Design the door leaf for the left wall of a control cabinet. It must keep out cardboard dust and damp cloths. One per cabinet, 120 a year.

Coordinates are distance behind the base's front end, then height above the floor, in mm. The doorway's corners are (100, 270), (655, 270), (655, 1205), (255, 1205) and (100, 935), each rounded to 5.

- A foam strip 10 wide, glued to the leaf, runs round the opening from 2 outside its edge; closed, it is squeezed from 4 to 2.8.
- Two hinges have their axis at 678, at heights 400 and 1,080. Their 3 mm leaves are welded on the outside and reach 22 forward of the axis.
- Two quarter-turn locks sit at 130, heights 380 and 850. Their 22 mm barrels have two level flats, 19.8 apart, and must not turn.
- A hoop of 20 mm square tube is welded on the inside and keeps the leaf flat.

With a hoop behind it, the leaf needs no folded edges of its own. It is a flat 2 mm sheet of DC01, laser-cut and powder-coated, which also makes the slanted corner no harder than the others.

The outline follows the doorway with a lap of 15 mm all round. The foam ends 12 mm outside the opening, so 3 mm of sheet still covers its edge. On the hinge side the lap puts the door's edge at 670 mm: the hinge leaves overlap it by 14 mm for their welds, and 8 mm remains to the axis. The outer corners come out at a 20 mm radius, which is kind to passing sleeves.

The lock holes are 22.3 mm circles cut off by two level flats 20.1 mm apart. The barrel's own flats bear on them, so a turned key can't loosen the lock. The edge is too long for the tumbler, so it is broken by hand.

The part in CadQuery (millimetres):

```python
"""Door."""

import cadquery as cq

SHEET = 2
CAB_W = 360
PANEL_HOLE = 22.3
LOCK_CUT = 20.1
DOOR_WAY = [(100, 270), (655, 270), (655, 1205), (255, 1205), (100, 935)]
DOOR_LAP = 15
DOOR_SEAL = 2.8
LOCK_Y = 130
LOCK_ZS = (380, 850)
DOOR_X = -CAB_W / 2 - DOOR_SEAL - SHEET


def door_shape(lap):
    return (
        cq.Workplane("YZ", origin=(DOOR_X, 0, 0))
        .polyline(DOOR_WAY)
        .close()
        .offset2D(lap, "intersection")
        .extrude(SHEET)
        .edges("|X")
        .fillet(5 + lap)
    )


def lock_holes():
    """Its two flats keep the lock's barrel from turning."""
    locks = cq.Workplane("YZ", origin=(DOOR_X, 0, 0)).pushPoints(
        [(LOCK_Y, z) for z in LOCK_ZS]
    )
    flats = locks.rect(2 * PANEL_HOLE, LOCK_CUT).extrude(SHEET)
    return (
        cq.Workplane("YZ", origin=(DOOR_X, 0, 0))
        .pushPoints([(LOCK_Y, z) for z in LOCK_ZS])
        .circle(PANEL_HOLE / 2)
        .extrude(SHEET)
        .intersect(flats)
    )


door = door_shape(DOOR_LAP).cut(lock_holes())

result = door
```
